Holds the six-position head of a hand punch in place, and clicks when the user turns it. Datum: an M3 threaded hole in the outer face of a 2 mm lever wall; x toward the working notch, z into the wall.

- Head: axis at (39, -12.5). Its face lies at z = 2.2 mm, with notches 2.5 mm wide and 1.8 mm deep. The working notch is centred at (39, 0) and runs along y.
- Wall openings: 4 × 2.4 mm centred at (39.2, 0), and 3 × 2.4 mm centred at (27, -8.2).
- A rim on the head, 17.8 mm across, stands up to 1.5 mm outside the wall.
- The head must turn one way with the fingers, at no more than 0.4 N·m.
- The other way it must hold about 290 N at the notch, pushing toward the screw.
- Oiled at assembly; 100,000 a year.

Turning easily one way and locking the other calls for a ratchet tooth. One stamping does it all: C45 strip, 0.8 mm thick, bent soft and then hardened.

The tooth is bent up from one edge and is 3 mm long. Its 35° ramp lets the head lift it by 1.4 mm, and its square front stops the head. The 290 N passes through the tooth to its heel, which bears on the end of the wall opening. The heel bears lower than the front, so the strip takes only the tilt that comes from this.

A 2 mm tab, bent up from the other edge, slides in the second opening and keeps the tooth in line. A slit beside it frees its bend.

From the screw the strip steps down to 1.6 mm below the wall, clear of the rim. Bent 5° further when free, it presses with about 8 N. I estimate 0.21 N·m to turn oiled, but 0.43 to 0.47 dry, over the limit.

CAD program (FreeCAD, mm):

```python
"""Detent leaf. The screw hole lies at the origin, the face that bears on the lever at z = 0;
the pawl is bent up from one edge, the guide tab from the other."""

import FreeCAD as App
import Part
from FreeCAD import Vector
from math import radians, sin, tan

SHEET = 2
WIDTH = 14.5
HALF = WIDTH / 2
END_FLOAT = 0.2
HUB_HALF = HALF - SHEET - END_FLOAT
PAWL_L = 3
RAMP = 35
NOTCH_W = 2.5
LEAF_T, LEAF_L, LEAF_END = 0.8, 39, 4  # strip; screw to the middle of the notch, and to the leaf's own end
LEAF_BEND_R = 2 * LEAF_T  # at the middle of the strip
LEAF_DROP = 2  # from the lever to the middle of the strip, which passes under the hub's flared collar
UPRIGHT = LEAF_BEND_R - LEAF_DROP  # height at which pawl and tab leave their bends
TAB_AT, TAB_Y, TAB_W, TAB_TOP = 27, -8.2, 2, 1.8  # so near the pawl that the screw's play counts for little
TAB_ROOT, TAB_NEAR, TAB_FAR = TAB_AT - LEAF_BEND_R, TAB_Y + TAB_W / 2, TAB_Y - TAB_W / 2
TAB_EDGE = [(TAB_FAR, UPRIGHT, 0), (TAB_NEAR, UPRIGHT, 0), (TAB_NEAR, TAB_TOP, LEAF_T / 2), (TAB_FAR, TAB_TOP, LEAF_T / 2)]
RELIEF_AT, RELIEF_Y = 24, -6  # end and side of the slit beside the tab's bend
FRONT, HEEL = LEAF_L + NOTCH_W / 2, LEAF_L + NOTCH_W / 2 - PAWL_L
APEX = HALF - HUB_HALF + NOTCH_W * tan(radians(RAMP))  # the ramp rests on the notch's edge, and leaves no play
PAWL_EDGE = [(HEEL, UPRIGHT, 0), (HEEL, APEX - PAWL_L * tan(radians(RAMP)), LEAF_T / 2), (FRONT, APEX, LEAF_T / 2),
             (FRONT, UPRIGHT, 0)]
LEAF_LINE = [(-LEAF_END, -LEAF_T / 2), (5, -LEAF_T / 2, LEAF_BEND_R), (13, -LEAF_DROP, LEAF_BEND_R),
             (FRONT, -LEAF_DROP)]  # side view
LEAF_EDGE = [(-LEAF_END, LEAF_END, 3), (5, LEAF_END, 8), (18, 1, 8), (33, 1, 3), (HEEL - 1, -LEAF_BEND_R, 1),
             (FRONT, -LEAF_BEND_R, 0), (FRONT, -4, 0.5), (36.5, -4, 5), (33, RELIEF_Y, 5), (RELIEF_AT, RELIEF_Y, 0.5),
             (RELIEF_AT, TAB_NEAR, 0.5), (TAB_ROOT, TAB_NEAR, 0), (TAB_ROOT, TAB_FAR, 0), (22, TAB_FAR, 2), (19, -5.6, 3),
             (5, -LEAF_END, 8), (-LEAF_END, -LEAF_END, 3)]
LEAF_HOLE = 3.4  # room to push the heel back to the window's end before the screw is tightened


def corner_arc(before, corner, after):
    """Start, middle and end of the arc that rounds a corner (x, y, radius)."""
    point, radius = Vector(*corner[:2]), corner[2]
    back = (Vector(*before[:2]) - point).normalize()
    ahead = (Vector(*after[:2]) - point).normalize()
    half_angle = back.getAngle(ahead) / 2
    reach = radius / tan(half_angle)
    middle = point + (back + ahead).normalize() * (radius / sin(half_angle) - radius)
    return point + back * reach, middle, point + ahead * reach


def rounded(point, corners):
    """The edges from a point on round all corners (x, y, radius) between the first and the last."""
    edges = []
    for before, corner, after in zip(corners, corners[1:], corners[2:]):
        start, middle, end = corner_arc(before, corner, after)
        edges.append(Part.LineSegment(point, start).toShape())
        if corner[2] > 0:
            edges.append(Part.Arc(start, middle, end).toShape())
        point = end
    return edges


def plate(corners, thickness):
    """The plate with a closed outline through such corners, half its thickness to each side of z = 0."""
    start = corner_arc(corners[-1], corners[0], corners[1])[2]
    face = Part.Face(Part.Wire(rounded(start, corners + corners[:2])))
    return face.extrude(Vector(0, 0, thickness)).translated(Vector(0, 0, -thickness / 2))


leaf_edges = rounded(Vector(*LEAF_LINE[0]), LEAF_LINE)
last_bend = leaf_edges[-1]
leaf_edges.append(Part.LineSegment(last_bend.valueAt(last_bend.LastParameter), Vector(*LEAF_LINE[-1])).toShape())
leaf_path = Part.Wire(leaf_edges).rotated(Vector(0, 0, 0), Vector(1, 0, 0), 90)
section = Part.makePolygon([
    Vector(-LEAF_END, -WIDTH, -LEAF_T),
    Vector(-LEAF_END, WIDTH, -LEAF_T),
    Vector(-LEAF_END, WIDTH, 0),
    Vector(-LEAF_END, -WIDTH, 0),
    Vector(-LEAF_END, -WIDTH, -LEAF_T),
])
strip = leaf_path.makePipeShell([section], True, False)
hole = Part.makeCylinder(LEAF_HOLE / 2, 2 * HALF, Vector(0, 0, -HALF))
outline = plate(LEAF_EDGE, 2 * HALF).cut(hole)

pawl_bend = Part.makePlane(PAWL_L, LEAF_T, Vector(HEEL, -LEAF_T / 2, UPRIGHT)).revolve(
    Vector(0, -LEAF_BEND_R, UPRIGHT), Vector(-1, 0, 0), 90
)
pawl = plate(PAWL_EDGE, LEAF_T).rotated(Vector(0, 0, 0), Vector(1, 0, 0), 90)

tab_bend = Part.makePlane(LEAF_T, TAB_W, Vector(TAB_AT - LEAF_T / 2, TAB_FAR, UPRIGHT)).revolve(
    Vector(TAB_ROOT, 0, UPRIGHT), Vector(0, 1, 0), 90
)
tab = plate(TAB_EDGE, LEAF_T)
tab = tab.rotated(Vector(0, 0, 0), Vector(1, 1, 1), 120)  # x to y, y to z
tab = tab.translated(Vector(TAB_AT, 0, 0))

result = strip.common(outline).multiFuse([pawl_bend, pawl, tab_bend, tab]).removeSplitter()
Part.show(result)
```
